One of two folding blades on a toy quadcopter's rotor that turns anticlockwise, seen from above.
- Pin: 2.4 mm, parallel to the rotor axis and 6.5 mm from it. The blade swings freely on it, 104° forward and 90° back, and spin holds it out.
- The root lies between two flat plates 2.4 mm apart. A round collar of 5.6 mm stands between them on the rotor axis.
- The arm's top face is 5.6 mm below the middle of that gap.
- The next rotor's axis is 145 mm away.
- The rotor lifts 27 g at 5,700 rpm from 2.8 mN·m, and 43 g at its peak. Top speed is 7,200 rpm.
- It will hit furniture and fingers, and must bend, not splinter.
- 1,200,000 a year.

Polypropylene suits a blade that will strike things: it is light and gives without breaking. It is moulded in one shot.

With a 53.7 mm blade the rotor is 120 mm across, well short of its neighbour. Lifting 27 g, that disc draws air down at about 3.1 m/s. At 20 mm from the axis the air then arrives at 15°, and at the tip at 5°. The blade is set at 18° and about 10° there, so it meets the air at roughly 3 to 6°. The chord is about 14 mm inboard and 7 mm at the tip. The trailing edge hangs about 4 mm below the middle, clear of the arm.

The root is 2.25 mm thick in the 2.4 mm gap. Its 3.4 mm radius clears the collar by 0.3 mm, and the blade widens slowly enough to swing 104° forward past it. The pin hole is 2.6 mm. A half-gram blade pulls with about 9 N at top speed; over the 9.5 mm² beside the hole that is 1 MPa.

CAD program (build123d, mm):

```python
"""Blade A."""

import math
from functools import cache
from build123d import *

DRAFT = 0.7
PIN_D = 2.4
BLADE_L, BLADE_ROOT_R, BLADE_ROOT_H = 53.7, 3.4, 2.25
BLADE_SECTIONS = [(-4, -5, 5, 0, 0, 0.02, 1.0), (2, -5.4, 5.3, 3, -0.05, 0.1, 1.0), (8, -7.8, 6.5, 14, -0.6, 0.5, 1.1), (14, -9, 7, 18, -0.8, 0.8, 1.1),
                  (20, -8.6, 6.7, 17.5, -0.7, 0.8, 1.05), (26, -7.7, 6.2, 16, -0.5, 0.7, 1.0), (32, -6.9, 5.8, 14.5, -0.35, 0.6, 1.0),
                  (38, -6.1, 5.4, 13.5, -0.25, 0.5, 0.95), (44, -5.4, 5.0, 12, -0.1, 0.45, 0.95), (50, -4.8, 4.7, 11, 0, 0.35, 0.9), (56, -4.3, 4.4, 10, 0.1, 0.3, 0.9)]


def tan(degrees):
    return math.tan(math.radians(degrees))


def flat(points):
    return Face(Wire.make_polygon(points))


def peg(at, root, tip, d, draft=DRAFT):
    """A boss or core pin of diameter d at its tip, which widens toward its root."""
    plane, height = Plane((at[0], at[1], root), z_dir=(0, 0, tip - root)), abs(tip - root)
    return Solid.make_cone(d / 2 + height * tan(draft), d / 2, height, plane) if draft else Solid.make_cylinder(d / 2, height, plane)


def rounded(points, z=0):
    """A face through the points (x, y, corner radius)."""
    face = flat([(x, y, z) for x, y, _ in points])
    for x, y, r in points:
        if r:
            face = face.fillet_2d(r, [min(face.vertices(), key=lambda v: math.hypot(v.X - x, v.Y - y))])
    return face


def camber_line(section, side):
    """Trailing edge, middle and leading edge of a section's upper (1), mean (0) or lower (-1) line."""
    x, trailing, leading, pitch, z, camber, thick = section
    ys = (trailing, (trailing + leading) / 2, leading)
    return [(x, y, z + y * tan(pitch) + rise + side * t / 2) for y, rise, t in zip(ys, (-camber / 2, camber / 2, -camber / 2), (0.6, thick, 0.7))]


@cache
def make_blade_a():
    """The blade of the two rotors that turn anticlockwise.

    The origin is on the pin's axis, midway between the plates. x runs out along the blade, so the rotor axis is at x = -6.5.
    """
    with BuildPart() as blade:
        sections = []
        for section in BLADE_SECTIONS:
            upper, lower = camber_line(section, 1), camber_line(section, -1)
            sections.append(Wire([Edge.make_bezier(*bowed(upper)), Edge.make_line(upper[2], lower[2]), Edge.make_bezier(*bowed(lower[::-1])), Edge.make_line(lower[0], upper[0])]))
        add(Solid.make_loft(sections))
        plan = rounded([(0.8, -3.1, 0), (12.5, -8.5, 12), (BLADE_L, -3.4, 2.6), (BLADE_L, 3.6, 2.6), (10.5, 6.3, 10), (0.8, 3.0, 0)], -8)
        extrude(plan, amount=16, dir=(0, 0, 1), mode=Mode.INTERSECT)
        with BuildSketch(Plane.XY.offset(-BLADE_ROOT_H / 2)):
            Circle(BLADE_ROOT_R)
            add(Face(Wire([Edge.make_three_point_arc((0, -3.3), (4.5, -3.0), (8, -1.6)), Edge.make_three_point_arc((8, -1.6), (9, 0), (8, 1.6)),
                           Edge.make_three_point_arc((8, 1.6), (4.5, 3.0), (0, 3.3)), Edge.make_line((0, 3.3), (0, -3.3))])))
        extrude(amount=BLADE_ROOT_H)
        add(peg((0, 0), -2, 2, PIN_D + 0.2, 0), mode=Mode.SUBTRACT)
    return blade.part


def bowed(line):
    """The control points of the parabola through three points."""
    a, mid, b = map(Vector, line)
    return a, mid * 2 - (a + b) / 2, b


result = make_blade_a()
```
